At the bottom of a canister's 200 A bushing well, a threaded conductor joins the post inside the rubber to whatever bushing insert the customer screws on. Heights count from the post's end face, which lies 57 mm below the well's mouth.

- Post: 25 mm diameter with its rim rounded to 2 mm, tapped 1/2-13 UNC to a depth of 19 mm.
- Bushing insert: 3/8-16 UNC thread. Its contact face must land at a height of 4 mm, and the male thread may reach 18.3 mm.
- The part is fitted after the rubber has cured, and must come out again from the mouth. The well is 38 mm across at its floor and 44 mm at its mouth.
- It carries 200 A continuously and takes the insert's tightening torque.
- Ambient is −30 to +65 °C.
- 1,500 are made each year.

The stud must conduct like copper but keep its threads when an insert is tightened on it. Chromium copper is much stronger than plain copper and loses little conductivity. The part is turned, its hexagon milled, and then tinned.

A 4 mm flange between the two threads sets the height of the contact face. It is a hexagon 14.3 mm across flats, so a 9/16 in socket reaches it down the well. Its lowest 1 mm stays round, 16.3 mm across, and seats on the post with π × (8.15² − 6.35²) = 82 mm².

The foot is 15.8 mm long, so it does not bottom in the 19 mm thread. Reliefs beside the flange, 3 mm and 2.5 mm long, let both faces seat fully. The upper one is the narrowest place: 7.4 mm across, 43 mm², or 4.7 A/mm² if it carried everything. The flange's face shares the current with it.

The model, in OpenSCAD:

```openscad
// Well stud.

$fn = 96;

stud_length = 34.1;
stud_tip = 14.3;
stud_hex = 14.3;  // across flats
stud_flange = 4;
stud_washer = 1;
stud_tip_d = 9.525;
stud_foot_d = 12.7;
relief = 3;  // thread reliefs
tip_relief = 2.5;
stud_foot = stud_length - stud_tip - stud_flange;

// A profile of (length, radius), revolved about the x axis.
module turned(profile) {
    rotate([90, 0, 90])
        rotate_extrude()
            polygon([for (p = profile) [p[1], p[0]]]);
}

stud_outside = [
    [-stud_foot, 5],
    [-stud_foot + 1.4, stud_foot_d / 2],
    [-relief, stud_foot_d / 2],
    [-relief, 5],
    [0, 5],
    [0, 8.15],
    [stud_flange, 8.15],
    [stud_flange, 3.7],
    [stud_flange + tip_relief, 3.7],
    [stud_flange + tip_relief, stud_tip_d / 2],
    [stud_flange + stud_tip - 1.1, stud_tip_d / 2],
    [stud_flange + stud_tip, 3.7]
];

module stud() {
    difference() {
        turned(concat([[-stud_foot, 0]], stud_outside, [[stud_flange + stud_tip, 0]]));

        // hexagon on the flange, above the round washer
        translate([stud_washer, 0, 0])
            rotate([90, 0, 90])
                linear_extrude(stud_flange)
                    difference() {
                        circle(stud_hex);
                        circle(stud_hex / 2 / cos(30), $fn = 6);
                    }
    }
}

stud();
```
